- A fixed round wall on an instrument's deck. It keeps cold air and drips in round a turning sample tray.
- Datum: the tray's axis, on the deck; 0° points right, 90° to the rear.
- The tray is 402 mm across, and its lower edge turns 31 mm above the deck.
- At 50° to 67° a tower stands outside, nowhere nearer than 210 mm to the axis.
- At 90° two 6 mm coolant tubes cross the wall, 12 mm either side of the centre line and 26 mm high. The cold plate must lift straight out with them.
- A trough outside, with its floor 16 mm high, drains inward at the same place.
- Inside, a foam disc 10 mm thick lies on the deck and a 5 mm drip mat with a drain lies on the foam. Both are 406 mm across and fill the wall's bore. Silicone holds and seals the wall to the mat.
- Load: a hand leaning on it by chance. Condensation is constant.
- Yearly need: 300.

Between the tray at radius 201 mm and the tower at 210 mm there is little room, so the wall is thin: 2 mm, from radius 203 to 205. That leaves 2 mm to the turning tray and about 5 mm to the tower. At 50 mm height it overlaps the tray's lower edge by 19 mm, which helps to keep the cold air from spilling out.

At the rear a notch 44 mm wide is open to the top, so the tubes rise out with the cold plate. Its lower edge is 16 mm high, level with the trough's floor, and drips run inward. The bottom edge runs unbroken all round. No tube passes there, and behind it is only foam, below the sealed mat, so a notch would let no drips out either.

ABS sheet doesn't corrode and sweats less than metal. A mould 410 mm across would be dear for 300 a year, so I roll a strip about 1.28 m long while hot and weld its ends. The seam goes behind the tower, out of sight.

CAD program (build123d, mm):

```python
"""Chiller rim."""

from build123d import *

RIM_R, RIM_T, RIM_H = 205, 2, 50
FOAM_T = 10
MAT_T = 5
GUTTER_Z = FOAM_T + MAT_T + 1
TAIL_NOTCH = 44


def outline(*corners):
    """A sketch through corners (u, v) or (u, v, radius)."""
    area = sum(a[0] * b[1] - b[0] * a[1] for a, b in zip(corners, corners[1:] + corners[:1]))
    with BuildSketch() as shape:
        Polygon(*[c[:2] for c in (corners if area > 0 else corners[::-1])], align=None)
        for u, v, radius in (c for c in corners if len(c) == 3):
            fillet(shape.vertices().sort_by_distance((u, v, 0))[0], radius)
    return shape.sketch


def slab(xs, ys, zs, mode=Mode.ADD):
    with Locations((min(xs), min(ys), min(zs))):
        Box(*(abs(b - a) for a, b in (xs, ys, zs)), align=Align.MIN, mode=mode)


def span(size, middle=0):
    return (middle - size / 2, middle + size / 2)


def turned(*profile, mode=Mode.ADD):
    """Revolves a profile of (radius, z) corners about the z axis."""
    revolve(Plane.XZ * outline(*profile), Axis.Z, mode=mode)


with BuildPart() as rim:
    turned((RIM_R - RIM_T, 0), (RIM_R, 0), (RIM_R, RIM_H), (RIM_R - RIM_T, RIM_H))
    slab(span(TAIL_NOTCH), (0, RIM_R), (GUTTER_Z, RIM_H), Mode.SUBTRACT)  # open above, so that the chiller lifts out with its tube

result = rim.part
```
